- This is the starboard skin of a free-flooding profiler. It smooths the flow and covers the frame; water stands on both sides, so it holds no pressure.
- Datum: mooring wire, x aft; heights from the lower edge of the opening.
- Frame behind it: half circle of radius 163.3 about x 184.5, then a half ellipse 335.3 long and 163.3 wide.
- Opening: 905.5 mm high, up to the upper fairing's edge, and from a rebate at x 55 on the front plate round to the centreline at the tail, where the opposite skin begins.
- M5 threads, square to the skin (x is where their axes meet the shell's outside, 3.2 mm off the frame): at heights 7 and 897, x 90, 210, 360 and 516; at x 90, heights 366, 565 and 732; at x 516, heights 322 and 673.
- Handled on deck, then a year in the sea. Quantity: 20 a year.

With no pressure across it, the skin only has to keep its curve between screws. I drape 3 mm HDPE sheet hot over a form, then trim and drill it; one simple form serves 20 a year. The skin curves one way only, so the sheet bends without stretching and keeps its 3 mm; vacuum-forming would draw it down to about 2 mm.

The section is the same over the whole height and has no undercut: at the tail the wall just reaches the direction of pull. The inside lies 0.2 mm off the frame. Trimmed edges need play, so the panel is 904.5 mm high, starts 0.5 mm behind the rebate's edge and stops 0.25 mm short of the centreline.

Thirteen 5.5 mm holes match the M5 threads: four along each rim, three down the front column and two more at the tail, where the two skins meet.

The part in build123d (millimetres):

```python
"""Starboard panel."""

from dataclasses import dataclass
from math import sqrt
from build123d import *

LENGTH = 505
WIDTH = 333
NOSE_X = 18
NOSE_R = WIDTH / 2
TAIL_A = LENGTH - NOSE_R
BEAM_X = NOSE_X + NOSE_R
WALL = 3
SKIN_BOTTOM = 232
UPPER_RIM = 1137
SKIN_FRONT_X = 55.5
TAIL_GAP = 0.5  # the two side panels meet at the tail
SEAM = 0.5  # play at each trimmed edge
HOSE_Z = 836
HOSE_GAP_X = 57
HOSE_GAP_D = 20
COLUMN_X = (90, 396)  # where the frame columns touch the skin
RIM_SCREW_X = (COLUMN_X[0], 210, 360)
TAIL_SCREW_X = 516
RIM_SCREW_Z = (239, 1129)
COLUMN_SCREW_Z = (598, 797, 964)
RIB_T = 16
LOWER_FLOAT, UPPER_FLOAT = (256, 824), (230, 1139)  # two floats inside the frame, which set the heights of all ribs but the lowest: x, and height above the shell's lowest point, from which SKIN_BOTTOM and the other heights here count too
FLOAT_SEAT = 73
RIB_Z = (546, LOWER_FLOAT[1] - FLOAT_SEAT - RIB_T, LOWER_FLOAT[1] + FLOAT_SEAT, UPPER_FLOAT[1] - FLOAT_SEAT - RIB_T)  # undersides
SPRING_Z = 662
CLEAR = {3: 3.4, 4: 4.5, 5: 5.5, 6: 6.6, 8: 9, 10: 11}
HEAD = {3: 5.5, 4: 7, 5: 8.5, 6: 10, 8: 13, 10: 16}
Z = Vector(0, 0, 1)
STANDING = (Align.CENTER, Align.CENTER, Align.MIN)


@dataclass
class Bore:
    """A drilled hole: its mouth, its direction, and what is done to it."""

    at: Vector
    along: Vector
    d: float
    depth: float
    through: bool = False
    tap: float = 0
    thread: float = 0
    sink: float = 0
    recess: tuple = ()
    reamed: bool = False


def plain(at, along, d, depth, through=True, reamed=False):
    return Bore(Vector(at), Vector(along), d, depth, through, reamed=reamed)


def clear(at, along, m, depth, sunk=False, recess=0):
    """A clearance hole for a screw of size m, countersunk or counterbored if asked."""
    return Bore(Vector(at), Vector(along), CLEAR[m], depth, True, sink=2.3 * m * sunk, recess=(HEAD[m] + 1, recess) if recess else ())


def drill(holes):
    """Cuts the holes in the part that is being built."""
    for h in holes:
        with Locations(Plane(h.at, z_dir=h.along)):
            if h.tap:
                rod(h.tap, -0.5, h.thread + 0.5 * h.through, Mode.SUBTRACT)
            if not (h.tap and h.through):
                rod(h.d, -0.5, h.depth + 0.5 * h.through, Mode.SUBTRACT)
            if h.sink:
                Cone(h.sink / 2, h.d / 2, (h.sink - h.d) / 2, align=STANDING, mode=Mode.SUBTRACT)
            if h.recess:
                rod(h.recess[0], -0.5, h.recess[1], Mode.SUBTRACT)


def rod(d, z0, z1, mode=Mode.ADD):
    """A cylinder along z, from z0 to z1."""
    with Locations((0, 0, min(z0, z1))):
        Cylinder(d / 2, abs(z1 - z0), align=STANDING, mode=mode)


def half_plan(inset):
    """The shell's outline on the +y side, set in by inset."""
    with BuildSketch() as half:
        with BuildLine():
            EllipticalCenterArc((BEAM_X, 0), TAIL_A - inset, NOSE_R - inset, start_angle=0, arc_size=90)
            CenterArc((BEAM_X, 0), NOSE_R - inset, 90, 90)
            Line((NOSE_X + inset, 0), (NOSE_X + LENGTH - inset, 0))
        make_face()
    return half.sketch


def plan(inset, z=0):
    with BuildSketch(Plane.XY.offset(z)) as whole:
        add(half_plan(inset))
        mirror(about=Plane.XZ)
    return whole.sketch


def station(x, side, inset=0, z=0):
    """The point that lies inset under the shell's surface at x, and the outward normal there."""
    a = NOSE_R if x < BEAM_X else TAIL_A
    u = (x - BEAM_X) / a
    normal = Vector(u / a, side * sqrt(1 - u * u) / NOSE_R, 0).normalized()
    return Vector(x, side * NOSE_R * sqrt(1 - u * u), z) - normal * inset, normal


def inward(x, side, inset, z):
    point, normal = station(x, side, inset, z)
    return point, -normal


TAIL_RIBS = (0, 2)  # the ribs that take the panels' tail screws


def skin_screws(side):
    """The clearance holes for a side panel's screws."""
    rims = [(x, z) for z in RIM_SCREW_Z for x in (*RIM_SCREW_X, TAIL_SCREW_X)]
    spots = rims + [(COLUMN_X[0], z) for z in COLUMN_SCREW_Z] + [(TAIL_SCREW_X, RIB_Z[k] + RIB_T / 2) for k in TAIL_RIBS]
    return [clear(*inward(x, side, 0, z - SKIN_BOTTOM), 5, WALL) for x, z in spots]


def skin_holes(side):
    anchor = clear(*inward(COLUMN_X[0], side, 0, SPRING_Z - SKIN_BOTTOM), 5, WALL)
    hose = plain(*inward(HOSE_GAP_X, side, 0, HOSE_Z - SKIN_BOTTOM), HOSE_GAP_D, WALL + 0.5)
    return skin_screws(side) + ([anchor, hose] if side < 0 else [])


side = 1

with BuildPart() as panel:
    with BuildSketch(Plane.XY.offset(SEAM)):
        add(plan(0))
        add(plan(WALL), mode=Mode.SUBTRACT)
        with Locations((SKIN_FRONT_X + LENGTH / 2, side * (TAIL_GAP + WIDTH) / 2)):
            Rectangle(LENGTH, WIDTH, mode=Mode.INTERSECT)
    extrude(amount=UPPER_RIM - SKIN_BOTTOM - SEAM, dir=Z)
    drill(skin_holes(side))

result = panel.part
```
